Under the deck of a motorized walking shoe, this part holds the outer ring of a 608 bearing (8 x 22 x 7 mm) that carries a wheel axle, and passes up to 760 N from the wheel straight up into the deck. Taking the axle as datum, the deck's flat underside is 33 mm above, the floor 25 mm below, and two M3 screws come down through the deck 9.5 mm either side, 4 mm behind the bearing's inward face, reaching 8 mm below its underside; the wheel's body starts 3 mm beyond the bearing's inward face, and its 12 mm boss bears on the inner ring. The part slides on along the axle during assembly, works indoors in dust, and is needed 220 times a year.

The load pushes the lug against the deck, so the screws carry little of it. That suits printed PETG: 760 N on the bearing seat is 760 / (22 x 7) = 4.9 MPa.

The outline is 33 mm wide, square above the axle to meet the deck and round below. It leaves 5.5 mm of wall round the bearing and 8.5 mm above the floor. At 10 mm thick it stays clear of the wheel.

It prints on its outer face, so the load runs along the layers. The seat is then bored to 21.97 mm for a press fit, with a lead-in. A 2 mm skin stops the bearing, and a 14 mm window in it keeps the skin off the inner ring.

Two 4 mm holes, 9.5 mm deep, take brass inserts for the screws, with 3 mm of plastic on each side. The flat top sets the lug square as it is screwed up.

The part in FreeCAD (millimetres):

```python
"""Wheel lug. About its axle, with the outer face at z = 0. It slides on along the axle, and its flat top clocks it against the deck."""

import FreeCAD as App
import Part
from FreeCAD import Vector

WHEEL_D = 50
AXLE_H = WHEEL_D / 2
DECK_T = 12
DECK_TOP = 70
DECK_UNDER = DECK_TOP - DECK_T
B608 = (8, 22, 7)
SEAT_TIGHT = 0.03
INSERT_HOLE_L = 9.5
LUG_W, LUG_T, LUG_SKIN, LUG_WINDOW_D, LUG_SLIT, LUG_SCREWS = 33, 10, 2, 14, 1, 19
LUG_H = DECK_UNDER - AXLE_H
CHAMFER = 0.4
Y = Vector(0, 1, 0)
Z = Vector(0, 0, 1)


def about(middle, size):
    return middle - size / 2, middle + size / 2


def holes(shape, points, way, d, depth, mouth=None):
    """Holes from these points, with a countersink or lead-in of that mouth."""
    for p in points:
        shape = shape.cut(Part.makeCylinder(d / 2, depth, Vector(*p), way))
        if mouth:
            shape = shape.cut(Part.makeCone(mouth / 2, d / 2, (mouth - d) / 2, Vector(*p), way))
    return shape


def seats(shape, points, way, bearing, depth=None, tight=SEAT_TIGHT):
    return holes(shape, points, way, bearing[1] - tight, depth or bearing[2], bearing[1] + 0.6)


def insert_holes(shape, points, way, d=3, depth=INSERT_HOLE_L):
    return holes(shape, points, way, d + 1, depth)


def hanger(width, height):
    """A lug's outline about its axis: round below, square above."""
    r = width / 2
    left, right = Vector(-r, 0, 0), Vector(r, 0, 0)
    top_left, top_right = Vector(-r, height, 0), Vector(r, height, 0)
    return Part.Face(Part.Wire([
        Part.Arc(left, Vector(0, -r, 0), right).toShape(),
        Part.LineSegment(right, top_right).toShape(),
        Part.LineSegment(top_right, top_left).toShape(),
        Part.LineSegment(top_left, left).toShape(),
    ]))


LUG_INSERTS = [(u, LUG_H, LUG_T / 2) for u in about(0, LUG_SCREWS)]

lug = hanger(LUG_W, LUG_H).extrude(Z * LUG_T)
lug = lug.makeChamfer(CHAMFER, [e for e in lug.Edges if all(abs(v.Z) < 1e-6 for v in e.Vertexes)])
lug = seats(lug, [(0, 0, LUG_T)], -Z, B608, LUG_T - LUG_SKIN)
lug = holes(lug, [(0, 0, 0)], Z, LUG_WINDOW_D, LUG_SKIN)
# The slit runs from the window out through the round edge
lug = lug.cut(Part.makeBox(LUG_SLIT, LUG_W, LUG_SKIN / 2, Vector(-LUG_SLIT / 2, -LUG_W, 0)))
lug = insert_holes(lug, LUG_INSERTS, -Y)

result = lug.removeSplitter()
Part.show(result)
```
